A lift for a stack of steel frames runs on two steel columns. They need a common foot on a machine floor of 3 mm sheet, which bears load only over the steel angles beneath it. Datum: the floor's top, at the first column's corner; x points away from the stack, y toward the second column.

- Columns: 60 x 60 mm hollow section, at x 0 to 60, y 0 to 60 and 280 to 340. They need never come off the foot.
- Bearing angles: under y 145 to 205 and 290 to 350, and one lengthwise from x 30, behind the load. The first two have 8 mm flanges with M8 threads at x −51 and −33, y 175 and 320.
- M8 x 20 screws are in stock.
- Load: 700 N, centred at x −250. Count on no support at the columns' tops.
- Room: a sill, 5 mm high, begins at x 40.
- 20 a year.

On its loaded side the first column has no bearing angle beneath it, so the foot must carry it across the gap. A flat plate of S235 does this: 98 x 340 x 12 mm, laser-cut, welded to the columns and painted with them.

- **Thickness.** Half the load acts 115 mm from the nearest angle. That bends the plate with 350 x 115 / (98 x 12² / 6) = 17 MPa. The load's offset of 239 mm adds about 3 x 350 x 239 / (98 x 12²) = 18 MPa of twist. Both are low.
- **Width.** It reaches from x −60 to 38. That takes in all four threads and stops 2 mm short of the sill. The columns overhang it by 22 mm, above the sill.
- **Tipping.** The load hangs 190 mm beyond the plate's edge, and the screws sit 9 and 27 mm inside it. Even if the two on one angle held alone, the farther would take 700 x 190 / 30 = 4.4 kN, which an M8 bears.
- **Counterbores, 15 mm across and 3 deep.** They leave 9 mm under the heads. With 3 mm of floor, a 20 mm screw then fills the angle's 8 mm thread.

CAD program (build123d, mm):

```python
"""Stock foot.

Sizes are given in the machine's axes, where the brief's datum lies at x 1060, y 1400, z 120.
The finished plate has its origin at its own low corner, which is x -60, y 0, z 0 from that datum; the axes point the same ways.
"""

from functools import cache
from itertools import product as cross
from typing import NamedTuple
from build123d import *

Z = Vector(0, 0, 1)
HERE = Location()
CLEARANCE = {3: 3.4, 4: 4.5, 5: 5.5, 6: 6.6, 8: 9}
COUNTERBORE = {3: 6.5, 4: 8, 5: 10, 6: 11, 8: 15}
CAP, BUTTON, GRUB, EARTHING = "ISO4762", "ISO7380", "ISO4026", "earthing screw with captive toothed lock washer"
RETAINING = "bearing retaining screw with locking patch, flat head 19.5,"
SCREW_LENGTHS = {  # the lengths that are kept in stock
    CAP: {3: (8,), 4: (8, 16, 60), 5: (8, 16, 20, 35, 70, 110), 6: (25,), 8: (20,)},
    BUTTON: {4: (8,)},
    RETAINING: {8: (10,)},
    GRUB: {5: (5,)},
    EARTHING: {5: (8,)},
}
SCREW_NAMES = {CAP: "Cap screw", BUTTON: "Button screw", GRUB: "Set screw", EARTHING: "Earth screw", RETAINING: "Retaining screw"}


class Span(NamedTuple):
    """The room that a piece takes in its section."""

    x0: float
    x1: float
    y0: float
    y1: float
    z0: float
    z1: float
    x = property(lambda s: (s.x0 + s.x1) / 2)
    y = property(lambda s: (s.y0 + s.y1) / 2)
    z = property(lambda s: (s.z0 + s.z1) / 2)
    low = property(lambda s: Vector(s.x0, s.y0, s.z0))
    size = property(lambda s: (s.x1 - s.x0, s.y1 - s.y0, s.z1 - s.z0))

    def xs(self, inset=0):
        return self.x0 + inset, self.x1 - inset

    def ys(self, inset=0):
        return self.y0 + inset, self.y1 - inset

    def zs(self, inset=0):
        return self.z0 + inset, self.z1 - inset

    def but(self, **faces):
        return self._replace(**faces)

    def inset(self, x=0, y=0, z=0):
        return Span(*self.xs(x), *self.ys(y), *self.zs(z))


class Screws(NamedTuple):
    """A set of like screws. The points lie on the joint face, way is where the shanks point, grip is what they clamp."""

    kind: str
    d: int
    length: int
    grip: float
    seats: tuple
    size = property(lambda s: f"M{s.d}x{s.length}")
    name = property(lambda s: f"{SCREW_NAMES[s.kind]} {s.size}")

    def on(self, *places):
        return self._replace(seats=tuple(place * seat for place in places for seat in self.seats))


def grid(xs, ys, zs):
    return list(cross(*(v if isinstance(v, tuple) else (v,) for v in (xs, ys, zs))))


def facing(at, z_way, x_way=None):
    return Location(Plane(origin=at, z_dir=z_way, x_dir=x_way))


def screws(d, way, points, grip, bite=None, kind=CAP):
    length = next(n for n in SCREW_LENGTHS[kind][d] if n >= grip + (bite or 1.25 * d))
    return Screws(kind, d, length, grip, tuple(facing(point, way) for point in points))


def corner(span):
    """Where the origin of a piece lies: the low corner of its span."""
    return Pos(span.low)


def datum(span):
    """The work plane on which section sizes give a piece that has this corner as its origin."""
    return Plane(origin=-span.low)


FLOOR_Z = 120
BASE = 60
FLOOR_T = 3
BASE_ZS = (FLOOR_Z - FLOOR_T - BASE, FLOOR_Z - FLOOR_T)
STOCK_FOOT = Span(1000, 1098, 1400, 1740, FLOOR_Z, FLOOR_Z + 12)
STOCK_FOOT_SCREWS = screws(8, -Z, grid((1009, 1027), (1575, 1720), BASE_ZS[1]), 9 + FLOOR_T, 8)
CUT = Mode.SUBTRACT
FROM_BASE = (Align.CENTER, Align.CENTER, Align.MIN)


def block(span, each=(HERE,), mode=Mode.ADD):
    with Locations(*[place * corner(span) for place in each]):
        Box(*span.size, align=Align.MIN, mode=mode)


def holes_for(fixing, d, start, depth, each):
    """Holes on the axes of a set of screws; a piece that stands in several places gets those of each."""
    with Locations(*[place.inverse() * seat * Pos(0, 0, start) for place in each for seat in fixing.seats]):
        Cylinder(d / 2, depth, align=FROM_BASE, mode=CUT)


def clear(*fixings, each=(HERE,)):
    for fixing in fixings:
        holes_for(fixing, CLEARANCE[fixing.d], -fixing.grip, fixing.grip, each)


def counterbore(*fixings, each=(HERE,), depth=60):
    clear(*fixings, each=each)
    for fixing in fixings:
        holes_for(fixing, COUNTERBORE[fixing.d], -fixing.grip - depth, depth, each)


@cache
def make_stock_foot():
    with BuildPart(datum(STOCK_FOOT)) as part:
        block(STOCK_FOOT)
        counterbore(STOCK_FOOT_SCREWS)
    return part.part


result = make_stock_foot()
```
